The rotor core of a servo motor is a 39 mm stack of these sheets, pressed on the shaft. It carries magnets round its outside, ten to a turn, in two rows of half the stack's length. Against cogging, the rear half of the stack is turned 3° from the front half, and its magnets with it.

- Shaft seat: 32.06 mm, knurled; peak torque 13.8 N m at up to 3000 rpm.
- Magnets: flat at the back, 21 mm wide and 4 mm thick, bonded on. Their crowns run at 40 mm from the axis.
- Each magnet needs a stop on both sides while its adhesive cures.
- The sheets are aligned on pins when the stack is baked. The finished rotor needs places for balancing putty.
- The steel comes from the discs left inside a stator sheet's 81.4 mm bore.
- 1,560,000 a year, 78 per motor.

Ten flats, 36 mm from the axis, put the 4 mm magnets' crowns at 40 mm. Each flat is 21.2 mm wide, which leaves 0.1 mm on either side of its magnet. The ribs between them stand 1 mm high and are about 2 mm wide at the foot, enough to stop a magnet from sliding while its adhesive sets.

The ribs' corners reach 38.5 mm from the axis. The sheet therefore fits the 81.4 mm disc with 2.2 mm to spare, and the stator's progressive die can stamp it from the same 0.5 mm M400-50A strip.

The 32 mm bore is 0.06 mm under the knurled seat, so the stack grips without a key. Five holes of 10 mm take the stacking pins and later the putty. They lie 24.5 mm from the axis, under every second magnet's middle, where the flux parts to both sides and the steel is missed least. The 3° between the stack's halves shifts their holes by 1.3 mm, so a pin that fits the holes can't run straight through: each half is aligned on pins of its own, which enter from its end and stop at the middle.

The part in FreeCAD (millimetres):

```python
"""Rotor lamination."""

import math
import FreeCAD as App
import Part
from FreeCAD import Vector

POLES = 10
SHEET = 0.5
CORE_SEAT_D = 32
ROTOR_FLAT = 36
MAGNET_W = 21


def turn(point, angle):
    """A point turned about the origin."""
    a = math.radians(angle)
    return (point[0] * math.cos(a) - point[1] * math.sin(a), point[0] * math.sin(a) + point[1] * math.cos(a))


def around(points, count):
    """The points repeated at even angles about the origin."""
    return [turn(p, k * 360 / count) for k in range(count) for p in points]


def outline(corners):
    """A polygon; a corner is (x, y)."""
    points = [Vector(x, y, 0) for x, y in corners]
    return Part.Face(Part.makePolygon(points + points[:1]))


def rotor_corners():
    """Ten flats for the magnets, with a rib between each two."""
    side = MAGNET_W / 2 + 0.1
    return around([(side, ROTOR_FLAT + 1), (side, ROTOR_FLAT), (-side, ROTOR_FLAT), (-side, ROTOR_FLAT + 1)], POLES)


ROTOR_HOLES, ROTOR_HOLE_D = around([(0, 24.5)], 5), 10      # for stacking pins and balancing putty

lamination = outline(rotor_corners()).extrude(Vector(0, 0, SHEET))

# Round the outer corners of the ribs
rib_radius = math.hypot(*rotor_corners()[0])
rib_edges = [
    e for e in lamination.Edges
    if abs(e.CenterOfMass.z - SHEET / 2) < 1e-4
    and abs(math.hypot(e.CenterOfMass.x, e.CenterOfMass.y) - rib_radius) < 1e-4
]
lamination = lamination.makeFillet(0.25, rib_edges)

holes = [Part.makeCylinder(CORE_SEAT_D / 2, SHEET + 2, Vector(0, 0, -1))]
holes += [Part.makeCylinder(ROTOR_HOLE_D / 2, SHEET + 2, Vector(x, y, -1)) for x, y in ROTOR_HOLES]
lamination = lamination.cut(holes)

result = lamination
Part.show(result)
```
